This wheel drives one of the two smooth rubber bands of a toy crawler, and a child presses it onto its axle with less than 100 N. The axle is 3 mm steel wire, knurled near its end; it lies 26.5 mm above the floor and ends 50.2 mm from the vehicle's middle. The chassis' side stands 33.5 mm out, and the wheel may reach 70 mm out. The band is 1 mm thick and 29 mm wide as fitted, has no edges or teeth to guide it, and pulls with 2.6 N in each run. A stalled motor puts 175 mN·m on the axle, all of it on one wheel if only that wheel is held. Make 40,000 a year for indoor use and dust.

A band without guides needs a crowned tread. Floor height less the band leaves a crown radius of 25.5 mm; the edges are 1.5 mm lower, so the band climbs back to the middle. The tread is 30 mm wide, with 90 fine ribs 0.6 mm deep.

Polypropylene yields round a knurl instead of splitting, and moulds well at 0.9 mm. A solid wheel would be heavy and would sink as it cools, so a thin dish joins tyre and hub, stiffened by three hollow almond-shaped ribs.

The 6.4 mm hub starts at 34 mm, clear of the chassis. Its bore tapers in to 2.97 mm and grips over the last 5.5 mm only, which keeps the push near 80 N. Friction alone then holds about 80 N × 1.5 mm = 120 mN·m; the knurl's bite must carry the rest of the 175, which is to be tested. The axle bottoms on a 1.3 mm floor with a vent for trapped air.

The mould parts at the crown, where the band covers the gate.

The part in build123d (millimetres):

```python
"""Rear wheel, about Z. Its crown is at Z = 0, 55 mm from the vehicle's middle, and its outer face points to +Z.
WHEEL_OUT, HUB_IN and HUB_OUT are measured from the vehicle's middle."""

from math import cos, radians, sin, tan
from build123d import *

REAR_D = 48
WHEEL_W, WHEEL_OUT = 30, 70
WHEEL_WALL, TYRE_EDGE, TYRE_DRAFT, BORE_DRAFT = 0.9, 0.75, 0.7, 0.8  # the tyre thickens by its crown
WHEEL_X = WHEEL_OUT - WHEEL_W / 2
CROWN = 1.5  # keeps the bands centred
TREAD_RIBS, TREAD_DEPTH = 90, 0.6
REAR_DISH = (19, 5, 15.5)
DISH_BOW = 1.5
DISH_RIBS, DISH_RIB_D = 3, 8
HUB_D, HUB_IN, HUB_OUT, HUB_GRIP = 6.4, 34, 51.5, 5.5
HUB_FLOOR, HUB_VENT = 1.3, 1.2  # the axle bottoms in each hub, which sets the end play
WHEEL_BORE = 2.97  # goes onto its knurl with about 80 N


def slope(angle):
    return tan(radians(angle))


def polar(radius, angle):
    return radius * cos(radians(angle)), radius * sin(radians(angle))


def outline(points, radius=0):
    """A closed polygon, with rounded corners if a radius is given."""
    with BuildSketch(mode=Mode.PRIVATE) as sketch:
        with BuildLine():
            FilletPolyline(*points, radius=radius, close=True) if radius else Polyline(*points, close=True)
        make_face()
    return sketch.sketch


def turned(profile):
    """A closed profile (r, z) revolved about Z."""
    with BuildPart(mode=Mode.PRIVATE) as solid:
        revolve(Plane.XZ * outline(profile), Axis.Z)
    return solid.part


def dish_ribs(dish, inset):
    """The almond-shaped ribs that lie down a wheel's dish; with inset, their hollows."""
    mouth, hole, depth = dish
    top, foot = Vector(mouth, 0, WHEEL_W / 2), Vector(hole, 0, WHEEL_W / 2 - depth)
    along = (top - foot).normalized()
    reach, girth = 0.55 * (top - foot).length - 2 * inset, DISH_RIB_D / 2 - inset
    centre = (top + foot) / 2 + Vector(along.Z, 0, -along.X) * (DISH_BOW + 1)
    with BuildPart(mode=Mode.PRIVATE) as almond:
        with BuildSketch(Plane(centre, along, (0, 1, 0))):
            with BuildLine():
                arc = ThreePointArc((-reach, 0), (0, -girth), (reach, 0))
                Line(arc @ 0, arc @ 1)
            make_face()
        revolve(axis=Axis(centre, along))
    return [Rot(0, 0, 360 * k / DISH_RIBS) * almond.part for k in range(DISH_RIBS)]


d = REAR_D
dish = REAR_DISH
ribs = TREAD_RIBS

mouth, hole, depth = dish
face, t, lean = WHEEL_W / 2, WHEEL_WALL, slope(TYRE_DRAFT)
hub_in, hub_out, bottom = HUB_IN - WHEEL_X, HUB_OUT - WHEEL_X, WHEEL_W / 2 - depth
tyre_in = d / 2 - (TREAD_DEPTH if ribs else 0) - TYRE_EDGE
chord = Vector(mouth - hole, depth).normalized()
middle, out = Vector((mouth + hole) / 2, face - depth / 2), Vector(chord.Y, -chord.X)
with BuildPart(mode=Mode.PRIVATE) as bowl:
    with BuildSketch(Plane.XZ):
        with BuildLine():
            ThreePointArc((mouth, face), middle + out * DISH_BOW, (hole, bottom))
            Polyline((hole, bottom), (hole - 0.1, hub_out), (0, hub_out), (0, face + 1), (mouth, face + 1), (mouth, face))
        make_face()
    revolve(axis=Axis.Z)
    add(dish_ribs(dish, 0), mode=Mode.SUBTRACT)
with BuildPart(mode=Mode.PRIVATE) as back:
    with BuildSketch(Plane.XZ):
        with BuildLine():
            start, end = (mouth + 0.5 * t, face - 1.3), (hole + t, bottom - 0.6 * t)
            ThreePointArc(start, middle + out * (DISH_BOW + t), end)
            Polyline(end, (hole + t - 0.1, hub_out - 1.3), (HUB_D / 2 + 0.2, hub_out - 1.3), (HUB_D / 2, hub_in), (HUB_D / 2, hub_in - 1), (tyre_in + (-face - hub_in + 1) * lean, hub_in - 1), (tyre_in - (WHEEL_W - 1.3) * lean, face - 1.3), start)
        make_face()
    revolve(axis=Axis.Z)
with BuildPart() as part:
    if ribs:
        for z, r in ((-face, d / 2), (0, d / 2 + CROWN), (face, d / 2)):
            with BuildSketch(Plane.XY.offset(z)):
                Polygon(*(polar(r - sunk, 360 * (k + share) / ribs) for k in range(ribs) for share, sunk in ((-0.2, 0), (0.2, 0), (0.5, TREAD_DEPTH))), align=None)
        loft()
    else:
        with BuildSketch(Plane.XZ):
            with BuildLine():
                ThreePointArc((d / 2, -face), (d / 2 + CROWN, 0), (d / 2, face))
                Polyline((d / 2, face), (0, face), (0, -face), (d / 2, -face))
            make_face()
        revolve(axis=Axis.Z)
    with Locations((0, 0, hub_in)):
        Cylinder(HUB_D, 10, align=(Align.CENTER, Align.CENTER, Align.MIN))
    add([bowl.part, back.part, *dish_ribs(dish, t)], mode=Mode.SUBTRACT)
    r, end, vent = WHEEL_BORE / 2, hub_out - HUB_FLOOR, HUB_VENT / 2
    wide = r + (end - HUB_GRIP - hub_in) * slope(BORE_DRAFT)  # the bore tapers in to its grip on the knurl
    add(turned([(0, hub_in), (wide + 0.4, hub_in), (wide, hub_in + 0.6), (r, end - HUB_GRIP), (r, end), (vent, end), (vent, hub_out), (0, hub_out)]), mode=Mode.SUBTRACT)

result = part.part
```
